- Joins the output bearing of a robot joint to the socket of the next link. 400 a year.
- Datum: the face of the bearing's inner ring; sizes count away from it.
- Bearing: twelve M10 threads on Ø98. A shaft collar of Ø53 stands 3 mm out of the face. Cables need a Ø35 way through.
- A lip seal for Ø135 sits from 9 to 17 mm.
- The socket's mouth is at 18 mm and its floor at 40. Its bore is Ø150, and the floor is a ledge 5 mm wide.
- Through the socket's wall, 29 mm from the datum, come twelve M6 screws and, midway between them, eleven Ø8 pins; the twelfth place is empty. Screws reach 9 mm and pins 11 mm inside Ø150.
- Load: 1,900 N m of torque at peak, 1,360 N m of tilt.

Twelve M10 screws at 40 kN each hold by friction 0.15 × 12 × 40 × 0.049 = 3.5 kN m, well over the 1.9 needed. But 40 kN under a Ø16 head presses with about 380 MPa, and 6061 would yield. Hence 7075-T6.

Everything but the holes is round, so it is turned from bar. The Ø135 seal face, the 149.92 spigot and the recess for the shaft's collar then share one axis. The recess is 3.2 mm deep for a collar 3 mm high. Each may come out 0.1 mm off, so from a recess of 3 mm the collar could stand out by 0.2, and the flange would sit on it instead of the bearing. In bare aluminium the seal's lip would wear a groove, so the seal face is hard anodised, 0.05 mm thick, and polished, with the rest masked. Half of the coat grows outward, so this face is turned to Ø134.95 first. The web is 27 mm thick. A dish of Ø120 in front of it takes the screw heads and leaves a ring 15 mm thick, which seats on the socket's floor.

In that ring are twelve M6 threads and eleven pin holes, all blind, drilled in a jig. The M6 tap drills run 12.5 mm deep before the point, two pitches beyond the thread, which leaves 1.1 mm to the dish. With three pitches, 13.5 mm, their points would end less than 0.2 mm from the dish and would break through. The short run-out takes a bottoming tap. From the torque each pin carries 1,900 / 0.075 / 11 = 2.3 kN, and from the tilt the worst one carries 2 × 1,360 / 0.075 / 11 = 3.3 kN along the axis. Together that is √(2.3² + 3.3²) = 4.0 kN, and a Ø8 spring pin bears about 21 kN in single shear.

CAD program (CadQuery, mm):

```python
"""Large output flange. The bearing's face, the brief's datum, lies at z = 17, and the brief's sizes count from there toward -z."""

import math
import cadquery as cq

PITCH = 1  # of the coupling's M6 screws
TAP_DRILL = 5
CLEAR = 11  # for the M10 output bolts
PILOT = 0.04  # play of a centring spigot
SLIP = 0.08  # play of a coupling
DRILL_POINT = 0.3  # height of a 118 degree point, in diameters
GAP = 1  # between a housing and the branch that turns before it
BAND = 1.5
SCREW_SINK = 0.5
COLLAR = 3
COLLAR_PLAY = 0.2  # the recess is so much deeper than the collar is high, and the flange stands on the bearing

# The coupling
outside, spigot, depth, row = 168, 150, 22, 11
m, count, screw = 6, 12, 16
pin_d, pin_length = 8, 18

# The flange
front, seal_bore, boss_bore, bore = 16, 135, 46, 35
dish, floor, dish_r = 120, 10, 3
bolt_pcd, bolt_count, bolt_start = 98, 12, 15

# The running face is hard anodised and polished, and is drawn to its finished size
face = front + 1
recess_r = (boss_bore + 7 + PILOT) / 2
recess_bottom = face - COLLAR - COLLAR_PLAY
bore_r, dish_radius, seal_r = bore / 2, dish / 2, seal_bore / 2
spigot_r = (spigot - SLIP) / 2
rim = -GAP - depth

flange = (
    cq.Workplane("XZ")
    .moveTo(bore_r, -floor / 2)
    .lineTo(bore_r + floor / 2, -floor)
    .lineTo(dish_radius - dish_r, -floor)
    .tangentArcPoint((dish_radius, -floor - dish_r), relative=False)
    .lineTo(dish_radius, rim + 0.5)
    .lineTo(dish_radius + 0.5, rim)
    .lineTo(spigot_r - 0.8, rim)
    .lineTo(spigot_r, rim + 0.8)
    .lineTo(spigot_r, -GAP - 0.4)
    .lineTo(spigot_r - 0.4, -GAP)
    .lineTo(seal_r + 1.5, -GAP)
    .tangentArcPoint((seal_r, -GAP + 1.5), relative=False)
    # From the seal's running face round to the bore: the recess centres on the hollow shaft's collar
    .lineTo(seal_r, face - 1)
    .lineTo(seal_r - 1, face)
    .lineTo(recess_r + 0.4, face)
    .lineTo(recess_r, face - 0.4)
    .lineTo(recess_r, recess_bottom)
    .lineTo(bore_r, recess_bottom)
    .close()
    .revolve(360, (0, 0, 0), (0, 1, 0))
)

# Output bolts
flange = flange.cut(
    cq.Workplane("XY", origin=(0, 0, -floor))
    .polarArray(bolt_pcd / 2, bolt_start, 360, bolt_count)
    .circle(CLEAR / 2)
    .extrude(floor + face)
)


def radial_hole(steps, point):
    """A blind hole along x into the spigot, from (diameter, depth) steps and the height of the drill's point."""
    start = spigot / 2
    corners, x = [(start, 0)], start
    for d, end in steps:
        corners += [(x, d / 2), (start - end, d / 2)]
        x = start - end
    corners.append((x - point, 0))
    return (
        cq.Workplane("XY", origin=(0, 0, -GAP - row))
        .polyline(corners)
        .close()
        .revolve(360, (0, 0, 0), (1, 0, 0))
    )


# The coupling's blind holes. The tap drills run on for two pitches only, clear of the dish.
wall = outside / 2 - BAND - SCREW_SINK - spigot / 2
thread = screw - wall + 1.5 * PITCH
screw_hole = radial_hole([(m, thread), (TAP_DRILL, thread + 2 * PITCH)], DRILL_POINT * TAP_DRILL)
pin_hole = radial_hole([(pin_d, pin_length - wall + 0.5)], DRILL_POINT * pin_d)

for k in range(count):
    flange = flange.cut(screw_hole.rotate((0, 0, 0), (0, 0, 1), (k + 0.5) * 360 / count))

# One pin between each two screws but the first, so that it goes together one way only
for k in range(1, count):
    flange = flange.cut(pin_hole.rotate((0, 0, 0), (0, 0, 1), k * 360 / count))

result = flange
```
